- Holds a motor controller and its capacitors beside a drone's arm.
- Datum: rotor axis on the arm's axis; x outward, y sideways, z up.
- Arm faces: the tube, y 20, at an M5 bolt at (x -137, z 0); the pod bracket over its end, an oval of 45 × 85 mm, y 22.5, at an M5 bolt at (40, 0); the bracket's upper and lower ridges, y 15, at M3 bolts at (40, ±45.5).
- Motors above and below leave 112 mm between them. Their plates, 66 mm square with 16 mm corners and centred on the rotor axis, leave 102 mm. Beside the ridges, the plates' lugs reach in to z ±40.5, and out to x 31.
- Controller: 118 × 60 × 32 mm, with M3 threads on 108 × 48 mm. Its plugs need a 70 × 36 mm opening, 12 mm off centre. Its fins need the downwash.
- Its cover, 152 × 104 mm, takes M3 screws on 60 × 94 mm. The capacitors, 20 × 52 mm, have a cover of 57 × 91 mm with M3 screws 81 mm apart.
- Together they weigh 0.5 kg, shaken at 49 to 62 Hz and at twice that.
- 1,200 a year, outdoors.

Vibration decides the shape. On the two M5 bolts alone, both at one height, half a kilogram would rock up and down. So the outer leg runs the full height and ends in two ears, which the M3 bolts clamp 91 mm apart. The M5 tab sits between them.

The part is one strap of 1.2 mm 5052-H32, laser-cut and bent five times. From the inner bolt it slopes out at 33°, carries the controller, and returns to the arm as the leg for the capacitors. Both ends are fixed, so the strap works as a closed frame with the arm. It is 104 mm wide, which fits between the motors. Only the ears reach in between the motors' plates; they measure 101 mm over both, which leaves 0.5 mm at each plate. Their inner face, at x 31.8, stands 0.8 mm clear of the plates' lugs.

Four screws hold the controller by its corners. Clinch nuts for both covers leave no loose nuts behind the sheet. A 24 × 36 mm window under the controller saves weight, and a 12 mm hole passes the capacitors' leads. Edges are broken by 0.2 mm.

CAD program (CadQuery, mm):

```python
"""Controller carrier."""

import math
import cadquery as cq

LUG_BOLT_Z = 45.5
RIDGE_W = 30
BRACKET_WALL = 2.3
BRACKET_TO = 50
CASE_ANGLE, CASE_AT = 33, (-41, 66)  # the slope that carries the controller, and a point (x, y) of its outer face
CASE_L = 152
CASE_W = 104
CASE_SCREW_X = 30
CASE_SCREW_Y = 47
CARRIER_INNER_BOLT, CARRIER_OUTER_BOLT, CARRIER_TAB_H, CARRIER_LEG_X, CARRIER_LEG_FROM = -137, 40, 36, 33, 28
CARRIER_EAR_W, CARRIER_EAR_R, CARRIER_EAR_HOLE = 10, 3, 3.4  # one ear on each of the pod bracket's ridges
ESC_SCREW = (54, 24)
ESC_PORT = (70, 36, 12)
CARRIER_WINDOW, CARRIER_WINDOW_AT = (24, 36, 6), (-41, 0)  # a lightening hole, which the controller covers
BANK_HOLE = 12
COVER_Y = 75.5
COVER_W = 57
COVER_SCREW = 40.5
TUBE_W = 40
BOND = 0.2
STRAP = 1.2
EDGE_BREAK = 0.2
CLINCH_M3 = 4.2
BOTH = (1, -1)
BRACKET_HALF = TUBE_W / 2 + BOND + BRACKET_WALL


def sin(angle):
    return math.sin(math.radians(angle))


def cos(angle):
    return math.cos(math.radians(angle))


def tan(angle):
    return math.tan(math.radians(angle))


def both(values):
    return [s * v for v in values for s in BOTH]


def four(x, y):
    return [(i * x, j * y) for i in BOTH for j in BOTH]


def beside(path, t):
    """The line that runs t to the left of a path of corners (x, y)."""
    spots = [cq.Vector(x, y) for x, y in path]
    lefts = [cq.Vector(a.y - b.y, b.x - a.x).normalized() for a, b in zip(spots, spots[1:])]
    line = []
    for spot, a, b in zip(spots, lefts[:1] + lefts, lefts + lefts[-1:]):
        moved = spot + (a + b) * (t / (1 + a.dot(b)))
        line.append((moved.x, moved.y))
    return line


def folded(path, t, width):
    """A bent sheet that lies to the left of the path, centred on z = 0. Bends have the inner radius t."""
    line = beside(path, t)
    sheet = cq.Workplane("XY", origin=(0, 0, -width / 2)).polyline(path + line[::-1]).close().extrude(width)
    for a, b, c, d in zip(path, path[1:], path[2:], line[1:]):
        left = (b[0] - a[0]) * (c[1] - b[1]) > (b[1] - a[1]) * (c[0] - b[0])
        inner, outer = (d, b) if left else (b, d)
        sheet = sheet.edges(cq.selectors.NearestToPointSelector((*inner, 0))).fillet(t)
        sheet = sheet.edges(cq.selectors.NearestToPointSelector((*outer, 0))).fillet(2 * t)
    return sheet


def edges_broken(sheet, t, edge):
    """A sheet piece with a chamfer on both corners of its cut edges, except at round holes. With edge = 0 it is as the laser leaves it."""
    if not edge:
        return sheet
    cut_faces = [f for f in sheet.faces().vals() if 2 * f.Area() < t * sum(e.Length() for e in f.Edges())]
    rims = [e for f in cut_faces if not any(e.IsClosed() for e in f.Edges()) for e in f.Edges()]
    return sheet.newObject([e for e in rims if sum(e.isSame(other) for other in rims) == 1]).chamfer(edge)


CARRIER_EAR_BOLTS = [(CARRIER_OUTER_BOLT, z) for z in both([LUG_BOLT_Z])]
CASE_PLANE = cq.Plane(
    origin=(*CASE_AT, 0),
    xDir=(cos(CASE_ANGLE), sin(CASE_ANGLE), 0),
    normal=(-sin(CASE_ANGLE), cos(CASE_ANGLE), 0),
)
COVER_PLANE = cq.Plane(origin=(CARRIER_LEG_X, COVER_Y, 0), xDir=(0, 1, 0), normal=(1, 0, 0))
ESC_SCREWS = four(*ESC_SCREW)


def case_opening(at, length, width, radius):
    """A cutter for a rounded opening in the slope."""
    return (
        cq.Workplane(CASE_PLANE)
        .center(*at)
        .rect(length, width)
        .extrude(-STRAP)
        .edges(cq.selectors.ParallelDirSelector(CASE_PLANE.zDir))
        .fillet(radius)
    )


def make_controller_carrier(edge=EDGE_BREAK):
    """A bent strap from the tube's side out to the controller and back to the pod bracket. Two ears, clamped to the bracket's ridges, keep it from swinging up and down."""
    tube_side, bracket_side, ridge_side = TUBE_W / 2 + STRAP, BRACKET_HALF + STRAP, RIDGE_W / 2 + STRAP
    knee = CASE_AT[0] - (CASE_AT[1] - tube_side) / tan(CASE_ANGLE)
    peak = CASE_AT[1] + (CARRIER_LEG_X - CASE_AT[0]) * tan(CASE_ANGLE)
    carrier = folded(
        [
            (BRACKET_TO, ridge_side),
            (CARRIER_LEG_X, ridge_side),
            (CARRIER_LEG_X, peak),
            (knee, tube_side),
            (CARRIER_INNER_BOLT - 9, tube_side),
        ],
        STRAP,
        CASE_W,
    )

    # the ears pass between the bracket's oval and the motor plates
    beside_ears = (
        cq.Workplane("YZ")
        .rect(2 * CARRIER_LEG_FROM, 2 * LUG_BOLT_Z - CARRIER_EAR_W)
        .pushPoints([(0, z) for z in both([LUG_BOLT_Z + CARRIER_EAR_W])])
        .rect(2 * CARRIER_LEG_FROM, CARRIER_EAR_W)
        .extrude(BRACKET_TO)
        .edges("|X")
        .fillet(CARRIER_EAR_R)
    )
    carrier = carrier.cut(beside_ears)

    # the outer tab, between the ears
    outer_tab = folded(
        [(BRACKET_TO, bracket_side), (CARRIER_LEG_X, bracket_side), (CARRIER_LEG_X, CARRIER_LEG_FROM)],
        STRAP,
        CARRIER_TAB_H,
    )
    carrier = carrier.union(outer_tab)

    # the inner tab is as narrow
    beside_tab = (
        cq.Workplane(CASE_PLANE)
        .pushPoints([(-CASE_L / 2 - 35, z) for z in both([(CARRIER_TAB_H + CASE_W) / 2])])
        .box(74, CASE_W, 70)
    )
    carrier = carrier.cut(beside_tab)

    tab_holes = (
        cq.Workplane("XZ", origin=(0, 15, 0))
        .pushPoints([(x, 0) for x in (CARRIER_INNER_BOLT, CARRIER_OUTER_BOLT)])
        .circle(5.5 / 2)
        .extrude(-12)
    )
    ear_holes = cq.Workplane("XZ").pushPoints(CARRIER_EAR_BOLTS).circle(CARRIER_EAR_HOLE / 2).extrude(-RIDGE_W)
    carrier = carrier.cut(tab_holes).cut(ear_holes)

    case_holes = (
        cq.Workplane(CASE_PLANE)
        .pushPoints(ESC_SCREWS)
        .circle(1.7)
        .pushPoints(four(CASE_SCREW_X, CASE_SCREW_Y))
        .circle(CLINCH_M3 / 2)
        .extrude(-STRAP)
    )
    carrier = (
        carrier.cut(case_opening((ESC_PORT[2], 0), ESC_PORT[0] + 2, ESC_PORT[1] + 2, 3))
        .cut(case_opening(CARRIER_WINDOW_AT, *CARRIER_WINDOW))
        .cut(case_holes)
    )

    cover_holes = (
        cq.Workplane(COVER_PLANE)
        .pushPoints([(0, COVER_SCREW), (0, -COVER_SCREW)])
        .circle(CLINCH_M3 / 2)
        .pushPoints([(-COVER_W / 4, 0)])
        .circle(BANK_HOLE / 2)
        .extrude(-STRAP)
    )
    carrier = carrier.cut(cover_holes)
    return edges_broken(carrier, STRAP, edge)


result = make_controller_carrier()
```
